At the top of a telescopic strut's tube, this part carries the rod's guides and the length encoder. Heights are from the tube's shoulder, radii from the strut's axis.

- Tube: shoulder 48 mm; spigot 39.04 mm, 14 mm long. A 2 mm dowel in the shoulder, at radius 21.75 opposite the encoder, sets the angle.
- A 32 mm rod slides through. Its two rails, 7 wide, stand out to radius 16.8 under the carriages.
- Two guide carriages, 17 wide and 41 long, on opposite sides, centred at height 37. They come in from the rod's end. Each hangs from a plate seated at radius 22, with M2.5 screws on 25 (across) by 30.
- Read head, square to them: 16.5 wide, heights 19.5 to 55.5, inner face at radius 15.8. Two Hall switches, 2.2 thick, are glued to the window's flank beside it, on the heat strap's side, at heights 30 and 45. Its carrier slides on a flat at radius 21, on 2 mm dowels 14 to one side at heights 34 and 46. A heat strap takes M2 screws mirrored to these; a cover takes M2 at ±15.25, heights 27 and 53.
- Torque 1.2 N m at peak thrust; 0 to 75 °C; vacuum; 120 a year.

The guide carriages and the read head are carried by this piece, so it must sit on the tube without play or glue. It is shrunk on. The 39 mm socket grips the spigot by 0.04 mm; heated to 150 °C it opens by 39 × 17×10⁻⁶ × 130 = 0.09 mm, which frees the spigot. The dowel's hole is 2.2 mm wide, for a 2 mm hole would not pass the dowel then: it moves out by 21.75 × 17×10⁻⁶ × 130 = 0.05 mm, of which the freed socket gives back only 0.02, and the collar would stick 4 mm above the shoulder. The 0.1 mm of room round the dowel may leave the collar a quarter of a degree askew, but the guides and the read head turn with it.

Stainless 303 turns cleanly and needs no coating. The blank is 56 mm in diameter and 59 mm long, with a 33 mm bore that clears the rod by 0.5 mm, and a short cone down to the tube's diameter. Three flats are milled: two at 22 mm for the guide plates, ground because they set the guides' preload, and one at 21 mm for the encoder.

The carriages' slots are 18.5 mm wide and open at the rod's end, so the carriages can be slid on to their rails in sight. They begin 0.5 mm below the 33 mm bore, which the rails would not pass. The read head's window is 22 mm wide and closed at the top, which leaves a 2.5 mm bridge there.

The model, in build123d:

```python
"""Collar. The origin is on the tube's shoulder; heights named _Z are from the strut's lower joint, 370 below it."""

from math import hypot
from build123d import *

PITCH = {2: 0.4, 2.5: 0.45, 3: 0.5, 4: 0.7, 5: 0.8, 6: 1, 8: 1.25}  # ISO 261 coarse
CORE = {2: 1.6, 2.5: 2.05, 3: 2.5, 4: 3.3, 5: 4.2, 6: 5, 8: 6.8}  # tap drills
EDGE = 0.5
PEG = (2, 8)  # ISO 2338
DOWN = (Align.CENTER, Align.CENTER, Align.MAX)
TUBE_D = 48
COLLAR_Z, COLLAR_D, COLLAR_L, COLLAR_CONE = 370, 56, 59, 5
SOCKET_D = 39
SOCKET_L = 14.5
COLLAR_BORE = 33
CLOCK_X, CLOCK_DEPTH = -(TUBE_D + SOCKET_D) / 4, PEG[1] / 2 + 1  # a dowel in the tube's shoulder clocks the collar
CLOCK_HOLE = 2.2  # passes the dowel while the collar is hot
COLLAR_IN = [(SOCKET_D, SOCKET_L), (COLLAR_BORE, COLLAR_L - SOCKET_L)]
GUIDE_Z, COLLAR_FLAT = 407, 22
GUIDE_SLOT, WINDOW_START, WINDOW_CORNER = 18.5, SOCKET_L - 0.5, 2.2  # open at the rod's end: the carriages slide on to their rails in plain sight
SIDE_HOLES = (25, 30)
SIDE_SCREW = 2.5
SIDE_TAP_DEPTH = 5.8
BAR_SEAT = 21
HEAD_WINDOW = (22, 56.5)  # width and top
GUIDE_PEG_Y = 14
GUIDE_PEG_Z = (404, 416)
STRAP_SCREW = 2
STRAP_TAP_DEPTH = 5
BOX_SCREW, BOX_SCREW_Y, BOX_SCREW_Z, BOX_TAP_DEPTH = 2, 15.25, (397, 423), 4.2


def facing(origin, normal, x_dir=(0, 0, 1)):
    """The plane of a side face; its x runs along the piece unless told otherwise."""
    return Plane(origin, x_dir, normal)


def drilled_depth(d, depth):
    return depth + 2 * PITCH[d]


def drill(d, depth):
    Cylinder(d / 2, depth, align=DOWN, mode=Mode.SUBTRACT)


def tap(d, depth, through=None):
    drill(d, depth)
    drill(CORE[d], through or drilled_depth(d, depth))


def contour(steps, edge=EDGE, inside=False, z=0):
    """(r, z) along (diameter, length) steps, with every outer corner chamfered."""
    way, points = -1 if inside else 1, []
    for i, (d, length) in enumerate(steps):
        before, after = (min(edge, way * (d - steps[k][0]) / 2) if 0 <= k < len(steps) else edge for k in (i - 1, i + 1))
        points += [(d / 2 - way * before, z), (d / 2, z + before)] if before > 0 else [(d / 2, z)]
        z += length
        points += [(d / 2, z - after), (d / 2 - way * after, z)] if after > 0 else [(d / 2, z)]
    return [p for p, q in zip(points, [None] + points) if q is None or hypot(p[0] - q[0], p[1] - q[1]) > 1e-6]


def spin(outer, inner=None):
    """Revolves the section between two contours about Z."""
    inner = inner or [(0, outer[0][1]), (0, outer[-1][1])]
    with BuildSketch(Plane.XZ) as section:
        Polygon(*outer, *inner[::-1], align=None)
    revolve(section.sketch, Axis.Z)


def collar_contour():
    return [(TUBE_D / 2, 0), (COLLAR_D / 2, COLLAR_CONE), (COLLAR_D / 2, COLLAR_L - EDGE), (COLLAR_D / 2 - EDGE, COLLAR_L)]


def window(width, top):
    """A window in the collar's side; X runs up the collar."""
    with BuildSketch() as outline:
        with Locations((WINDOW_START, 0)):
            RectangleRounded(top - WINDOW_START, width, WINDOW_CORNER, align=(Align.MIN, Align.CENTER))
    return outline.sketch


def guide_slot():
    return window(GUIDE_SLOT, COLLAR_L + 2 * WINDOW_CORNER)


with BuildPart() as collar:
    spin(collar_contour(), contour(COLLAR_IN, inside=True))
    with Locations((BAR_SEAT, 0)):
        Box(2 * COLLAR_D, 2 * COLLAR_FLAT, COLLAR_L, align=(Align.MAX, Align.CENTER, Align.MIN), mode=Mode.INTERSECT)
    for side in (-1, 1):
        extrude(facing((0, 0, 0), (0, side, 0)) * guide_slot(), COLLAR_FLAT, mode=Mode.SUBTRACT)
        with Locations(facing((0, side * COLLAR_FLAT, GUIDE_Z - COLLAR_Z), (0, side, 0), (1, 0, 0))):
            with GridLocations(*SIDE_HOLES, 2, 2):
                tap(SIDE_SCREW, SIDE_TAP_DEPTH)
    extrude(facing((0, 0, 0), (1, 0, 0)) * window(*HEAD_WINDOW), BAR_SEAT, mode=Mode.SUBTRACT)
    with Locations(*[facing((BAR_SEAT, side * BOX_SCREW_Y, z - COLLAR_Z), (1, 0, 0)) for side in (-1, 1) for z in BOX_SCREW_Z]):
        tap(BOX_SCREW, BOX_TAP_DEPTH)
    with Locations(*[facing((BAR_SEAT, GUIDE_PEG_Y, z - COLLAR_Z), (1, 0, 0)) for z in GUIDE_PEG_Z]):
        drill(PEG[0], CLOCK_DEPTH)
    with Locations(*[facing((BAR_SEAT, -GUIDE_PEG_Y, z - COLLAR_Z), (1, 0, 0)) for z in GUIDE_PEG_Z]):
        tap(STRAP_SCREW, STRAP_TAP_DEPTH)
    with Locations(Pos(CLOCK_X, 0) * Rot(X=180)):
        drill(CLOCK_HOLE, CLOCK_DEPTH)

result = collar.part
```
